Datum: the leg's lower end; heights in mm.

- One of four uprights under a belt conveyor.
- Below: a castor with an M8 stem, 18 long.
- Above: the conveyor's side rail, underside at 645. A bent plate joins the two with M6 screws at 579 and 613 on the leg's outer face.
- Two cross braces, at 55 and 370, are held by M8 screws that pass through the leg into their ends.
- A long brace meets it at 105, with brackets on M6 screws.
- One leg also carries a control box and an air unit, on M6 screws.
- Worst load: 850 N down, with a person leaning on the conveyor's end.
- 200 a year, indoors.

Many things are screwed to this leg, at many heights. A slotted aluminium profile takes M6 nuts anywhere along its faces, where a steel tube would need a drilled hole for each.

I choose the 40 × 40 section with 8 mm slots. The 850 N load on roughly 810 mm² is only 1 MPa, so the section is chosen for its slots and its core. That core is a 6.8 mm hole, the tapping size for M8, so the lower end takes the castor's stem after a 25 mm tap, with no drilling.

The leg is sawn to 636 mm and ends 9 mm below the rail, where the joining plate takes over. Two 9 mm holes run right through at 55 and 370 mm for the cross braces' M8 screws.

The model, in CadQuery:

```python
"""Leg."""

import cadquery as cq

CELL, SLOT, SLOT_LIP, SLOT_DEEP, CORE = 40, 8.2, 4.3, 12.3, 6.8  # 40 series profile, slot 8
LEG_FOOT = 95
LEG_TOP = 731
CROSS_Z = (150, 465)
END_THREAD, END_THREAD_DEEP = 8, 25
BRACE_CLEAR = 9

length = LEG_TOP - LEG_FOOT

# The slotted section
half = [(SLOT / 2, -1), (SLOT / 2, SLOT_LIP), (10, SLOT_LIP), (10, 7), (4.5, SLOT_DEEP)]
slot = (
    cq.Workplane("XY")
    .polyline([(u, CELL / 2 - v) for u, v in half + [(-u, v) for u, v in reversed(half)]])
    .close()
    .extrude(length)
)

bar = cq.Workplane("XY").rect(CELL, CELL).extrude(length).edges("|Z").fillet(2.5)
for turn in (90, 270, 0, 180):
    bar = bar.cut(slot.rotate((0, 0, 0), (0, 0, 1), turn))

bar = bar.faces(">Z").workplane(origin=(0, 0, 0)).hole(CORE)
bar = (
    bar.faces(">Z").workplane(origin=(0, 0, 0))
    .rect(30.4, CELL - 9.6, forConstruction=True).vertices()
    .hole(5)
)

# End thread
bar = bar.faces("<Z").workplane(origin=(0, 0, 0)).hole(END_THREAD, END_THREAD_DEEP)

# Brace screws
brace_screws = (
    cq.Workplane("XZ", origin=(0, CELL / 2, 0))
    .pushPoints([(0, z - LEG_FOOT) for z in CROSS_Z])
    .circle(BRACE_CLEAR / 2)
    .extrude(CELL)
)

result = bar.cut(brace_screws)
```
